A patient bed has a hinged backrest and a hinged leg rest, each a thin board on two of these lengthwise members. Distances are from the rest's hinge axis and from the bed's centre line.

- The board is 3 mm aluminium, drilled to suit. On the backrest it is 250 mm wide to each side as far as 593 from the hinge, then narrows to 105 at 708. Nothing may stick out beyond it by more than 1 mm.
- A hinge arm, 10 mm thick, has its outer face 166 mm from the centre line, with M6 threads 45 and 165 from the hinge, 15 below the board.
- The seat's frame reaches 16 mm past the hinge.
- Worst load: half an upper body, 343 N on one member, spread evenly from the hinge to the board's end at 708 while the rest is raised.
- No closed hollows, since everything is wiped with disinfectant.
- One version for left, right, back and legs: twenty a year.

A closed tube would be stiffest, but it traps fluid. An open channel can be wiped all round, so I take 30 × 30 × 3 mm 6063-T6 channel, sawn, drilled in a jig and anodised. Its web lies flat on the hinge arm, and its top flange carries the board.

Beyond the arm's last screw, 263 N act about 271 mm out, or 71 N·m. The section modulus is about 2,420 mm³, which gives 29 MPa.

It starts 26 mm from the hinge, 10 clear of the seat's frame, and is 610 mm long. At its far end, 636 from the hinge, the narrowing board is just 196 mm wide to the side, and so is the channel's outer edge; a longer one would stick out.

Three 6.6 mm holes in the flange take the board's screws. The web has its pair of holes at both ends, though only one pair is used, so one piece fits all four places.

CAD program (build123d, mm):

```python
"""Spar. It runs along y, with its top at z = 0 and its open side toward +x, away from the bed's centre line.
Its origin is at mid-length, 331 from the hinge axis and 181 from the centre line."""

from build123d import *

SIDES = (-1, 1)
X = Vector(1, 0, 0)
Z = Vector(0, 0, 1)
CLEAR = {3: 3.4, 4: 4.5, 5: 5.5, 6: 6.6, 8: 9}
BED_BEAM = (30, 30, 3)
CRANK_SCREWS = (45, 165)
SPAR_L = 610
SPAR_START = 26
SPAR_SCREW = 290


def at(origin, z=Z, x=None):
    return Plane(origin, x_dir=x, z_dir=z).location


def outline(corners):
    """A sketch through (x, y) corners; a third number rounds that corner."""
    turning = sum(a[0] * b[1] - a[1] * b[0] for a, b in zip(corners, corners[1:] + corners[:1]))
    with BuildSketch() as shape:
        Polygon(*[c[:2] for c in corners[::1 if turning > 0 else -1]], align=None)
        for c in corners:
            if len(c) > 2:
                fillet(shape.vertices().sort_by_distance((*c[:2], 0))[0], c[2])
    return shape.sketch


def spun(profile):
    """A solid of revolution about z from (radius, z) corners."""
    with BuildPart() as body:
        revolve(Plane.XZ * outline(profile), Axis.Z)
    return body.part


def ring(outside, bore, low, high, edge=0):
    """The profile of a plain ring or rod, with chamfered outer edges if edge is given."""
    r = outside / 2
    rim = [(r - edge, low), (r, low + edge), (r, high - edge), (r - edge, high)] if edge else [(r, low), (r, high)]
    return [(bore / 2, low), *rim, (bore / 2, high)]


def hole(d, depth):
    return spun(ring(d, 0, -depth, 0))


def cut(cutter, places):
    """Takes the cutter out of the part in hand at each place."""
    with Locations(*places):
        add(cutter, mode=Mode.SUBTRACT)


MID_WEB = -BED_BEAM[1] / 2
length = SPAR_L
top = [(CLEAR[6], k * SPAR_SCREW) for k in (-1, 0, 1)]
web = [(CLEAR[6], s * (SPAR_L / 2 + SPAR_START - d)) for s in SIDES for d in CRANK_SCREWS]
bottom = ()

width, height, t = BED_BEAM
with BuildPart() as channel:
    with BuildSketch(Plane.XZ):
        with Locations((0, MID_WEB)):
            Rectangle(width, height)
        with Locations((t, MID_WEB)):
            Rectangle(width, height - 2 * t, mode=Mode.SUBTRACT)
    extrude(amount=length / 2, both=True)
    for holes, face in ((top, Location()), (web, at((-width / 2, 0, MID_WEB), -X)), (bottom, at((0, 0, -height), -Z))):
        for d, y in holes:
            cut(hole(d, t), [Pos(0, y) * face])

result = channel.part
```
